- Job: brace the outer side of a pedestal leg against its floor plate, two to a leg, so that the plate doesn't bend up round the tube when the robot above stops hard.
- The leg is an upright steel tube, 171.45 mm outside, with a 6.35 mm wall. From its face the floor plate runs on for only 66 mm.
- Anchor nuts stand on the floor plate, the nearest centred 112 mm to the side of the brace's middle plane.
- Load at the leg's foot: 30 kN of uplift and 2 kNm of bending.
- Tube and floor plate are steel, and people's feet pass here.
- Needed: 12,000 a year.

There is little floor plate outside the leg, so the brace has to gain its stiffness in height. It reaches 60 mm out, which leaves 6 mm of plate for the weld round its toe, and climbs 190 mm up the tube. Along that seam the 2 kNm gives 2,000,000 / (12.7 × 190² / 6) = 26 MPa. The foot is the weak section: alone, its 60 mm would see 2,000,000 / (12.7 × 60² / 6) = 262 MPa, above the 235 MPa at which S235 yields. So the brace can't do without the tube, which must be welded to the floor plate all round, up to each brace. The tube's section modulus is 131,000 mm³, so it takes the 2 kNm at 15 MPa, and the brace stiffens the plate beside it.

The sloping edge doesn't run to points. The toe is 15 mm high and the top 12 mm wide, because a feather edge would melt away under the weld and is sharp at ankle height.

The inner corner is square, so the brace is tacked in place before the tube's own seam is run up to it. It is laser-cut from 12.7 mm S235 plate and needs no bending.

CAD program (build123d, mm):

```python
"""Gusset."""

from build123d import *

PLATE = 12.7
GUSSET = [(0, 0), (60, 0), (60, 15), (12, 190), (0, 190)]


def polygon(profile):
    with BuildSketch() as shape:
        Polygon(*[p[:2] for p in profile], align=None)
        for p in profile:
            if len(p) > 2:
                fillet(shape.vertices().sort_by_distance((*p[:2], 0))[0], p[2])
    return shape.sketch


with BuildPart() as part:
    extrude(polygon(GUSSET), PLATE)

result = part.part
```
